A belt drives the hollow input of a reducer in a robot's elbow, and this is the pulley on that input. It runs at up to 5,000 rpm with 0.36 N m, three times that at peak.

- Reducer input: an end flange 32 mm across with six M3 threads on a 25.5 mm circle. Datum is its end face.
- Belt: round-tooth, 3 mm pitch, 6 mm wide, 68 teeth, running 2.5 to 8.5 mm behind the datum. The motor pulley has 36 teeth, 45 mm away, adjustable by 2 mm. Its only flange stands behind the belt.
- A 16 mm pipe passes through the middle and must not be touched.
- A fixed guide begins 11 mm behind the datum.

The endless belt has to be slipped on from the rear after the pulley is fitted. Low inertia helps. 1,000 a year.

The belt and its centres set the tooth count: 2 × (68 − 2 × 45/3) − 36 = 40, an outside diameter of 37.4 mm.

A recess 32 mm across and 3 mm deep fits over the reducer's flange and centres the pulley. Six M3 screws hold it from the rear, with heads sunk 3.2 mm. The bore is 17.5 mm, which leaves 0.75 mm round the pipe and 1 mm of metal beside the screw heads.

The teeth are 8 mm long, 1 mm more than the belt at each side. Toward the reducer a 42 mm shoulder stands above the belt's back and keeps it from wandering that way. The rear has no flange, so the belt slips on there; the motor pulley's flange keeps it from wandering off again. That face ends 9.5 mm behind the datum, 1.5 mm short of the guide.

Aluminium 6061 keeps the inertia low at 5,000 rpm. The body is turned from bar, and because the teeth are open at the rear, their grooves can be milled from that end.

CAD program (CadQuery, mm):

```python
"""J4 pulley, about the z axis. The datum, the end face of the reducer's input, lies at z = -35.5, and the rear is toward -z."""

import math
import cadquery as cq

LEAD = 0.4  # lead-in chamfers and broken edges
CLEAR = {2.5: 2.9, 3: 3.4, 4: 4.5, 5: 5.5}
IN_Z = -35.5
IN_D = 32
IN_PCD = 25.5
PIPE = 16
PILOT = 3
J4_SEAT = 94
BELT_PITCH = 3
BELT_LAND = 0.38
GROOVE = 2
GROOVE_DEPTH = 1.3
J4_DRIVEN = 40
J4_MOTOR_X = 45
J4_BRACKET_T = 3
J4_PULLEY_Z = J4_MOTOR_X + J4_BRACKET_T + 1 - J4_SEAT


def pulley_d(teeth):
    return teeth * BELT_PITCH / math.pi - 2 * BELT_LAND


J4_TEETH_W = 8
FLANGE_D = 42
FLANGE_Z = J4_PULLEY_Z + J4_TEETH_W


def grooves(part, teeth, low, width):
    """Cuts a pulley's grooves into the part; one lies on +x."""
    gaps = (
        cq.Workplane("XY", origin=(0, 0, low))
        .polarArray(pulley_d(teeth) / 2 - GROOVE_DEPTH + GROOVE, 0, 360, teeth)
        .slot2D(2 * GROOVE, GROOVE)
        .extrude(width)
    )
    return part.cut(gaps)


flange = (
    cq.Workplane("XY", origin=(0, 0, FLANGE_Z))
    .circle(FLANGE_D / 2)
    .extrude(IN_Z + PILOT - FLANGE_Z)
    .edges("%CIRCLE")
    .chamfer(LEAD)
)
toothed = (
    cq.Workplane("XY", origin=(0, 0, J4_PULLEY_Z))
    .circle(pulley_d(J4_DRIVEN) / 2)
    .extrude(J4_TEETH_W)
    .faces("<Z")
    .edges()
    .chamfer(LEAD)
)

# pilot seat and pipe bore
pulley = (
    flange.union(toothed)
    .faces(">Z")
    .workplane()
    .cboreHole(PIPE + 1.5, IN_D, PILOT)
)
pulley = pulley.faces(">Z").edges(cq.selectors.RadiusNthSelector(0)).chamfer(LEAD)
pulley = pulley.edges(cq.selectors.RadiusNthSelector(0)).chamfer(LEAD)

# screws, with their heads sunk in the rear
pulley = (
    pulley.faces("<Z")
    .workplane()
    .polarArray(IN_PCD / 2, 0, 360, 6)
    .cboreHole(CLEAR[3], 6, 3.2)
)

result = grooves(pulley, J4_DRIVEN, J4_PULLEY_Z, J4_TEETH_W)
```
